- Holds wire rope at the foot of a floating camera mount; six to a vehicle, 300 a year.
- Stands on a 3 mm plate, which ends flush with the block's outer face. Two M4 screws come up through it, 18 mm inside the block's outer face and 22 mm apart.
- The rope is 4.76 mm thick. It crosses the block twice, level and parallel, with 24 mm between the two passes.
- Both passes lie in a plane that slopes at 45° and faces inward and up. Its middle is 14.6 mm inside the outer face and 26.3 mm above the plate.
- A clamp plate, 33 x 33 x 6.35 mm, presses on the rope with two round grooves, each 2.08 mm deep. It has an M5 thread in its middle and must stay 0.6 mm off the block.
- A key reaches the clamp's screw only from outside.
- Load: up to 62 N from the ropes, in any direction.
- Snow and meltwater.

Seen from the side the block is one constant shape, a wedge with a 45° slope. At 300 a year it pays to saw it from a 6061 extrusion, so only grooves and holes are left to machine.

The wedge is 33 mm wide like the clamp, 30 mm deep and 39.7 mm high at its tall outer face. Two round grooves cross the slope 24 mm apart. Each, like the clamp's own, is a little shallower than half the rope, which leaves the 0.6 mm gap, so the clamp grips rope and not metal.

The clamp's M5 screw enters through a counterbore from the outer face, where the key reaches it. Its head bears on 10 mm of solid metal. Two M4 threads, 8.5 mm deep, take the screws from below. Tipping by 62 N at 26 mm pulls them with about 135 N together, which is little for M4.

CAD program (CadQuery, mm):

```python
"""Lower rope block."""

import cadquery as cq

LEFT, RIGHT = -1, 1
SIDES = {LEFT: "left", RIGHT: "right"}

PITCH = {2.5: 0.45, 3: 0.5, 4: 0.7, 5: 0.8, 6: 1, 8: 1.25}  # ISO 261, coarse
CLEAR = {2.5: 2.9, 3: 3.4, 4: 4.5, 5: 5.5, 6: 6.6}  # ISO 273, medium
BLOCK_W, BLOCK_BASE, BLOCK_H = 33, 30, 40.5
BLOCK_SCREW_U, BLOCK_SCREW_Y = -18, 11
ROPE_D = 4.76
ROPE_GAP = 24
SLOPE_MID = (-14.4, BLOCK_H - 14.4)
CLAMP_GAP = 0.6
CLAMP_GRIP = 10  # block under the clamp screw's head


def tapped(size, depth):
    """A blind thread, with the tap drill's run-out and point under it."""
    core, end = size - PITCH[size], depth + 2.5 * PITCH[size]
    return (
        cq.Workplane("XZ")
        .polyline([
            (0, 0), (size / 2, 0), (size / 2, depth),
            (core / 2, depth), (core / 2, end), (0, end + 0.3 * core),
        ])
        .close()
        .revolve(360, (0, 0), (0, 1))
    )


SLOPE_ORIGIN = (SLOPE_MID[0], 0, SLOPE_MID[1])
SLOPE = cq.Plane(origin=SLOPE_ORIGIN, xDir=(1, 0, 1), normal=(-1, 0, 1))  # on a block's slope: z out of it, x up along it

BLOCK_SECTION = [(-BLOCK_BASE, 0), (0, 0), (0, BLOCK_H - 0.8), (-0.8, BLOCK_H - 0.8), (-BLOCK_BASE, BLOCK_H - BLOCK_BASE)]


def make_rope_block():
    """The rope lies across the slope of a lower block."""
    block = cq.Workplane("XZ").polyline(BLOCK_SECTION).close().extrude(BLOCK_W / 2, both=True)
    grooves = (
        cq.Workplane(cq.Plane(origin=SLOPE_ORIGIN, xDir=(1, 0, 1), normal=(0, -1, 0)))
        .pushPoints([(s * ROPE_GAP / 2, CLAMP_GAP / 2) for s in SIDES])
        .circle(ROPE_D / 2)
        .extrude(BLOCK_W, both=True)
    )
    clamp_screw = (
        cq.Workplane(SLOPE)
        .circle(CLEAR[5] / 2)
        .extrude(-32)
        .union(cq.Workplane(SLOPE).workplane(offset=-CLAMP_GRIP).circle(9.525 / 2).extrude(CLAMP_GRIP - 32))
    )
    block = block.cut(grooves).cut(clamp_screw)
    for s in SIDES:
        block = block.cut(tapped(4, 8.5).translate((BLOCK_SCREW_U, s * BLOCK_SCREW_Y, 0)))
    return block


result = make_rope_block()
```
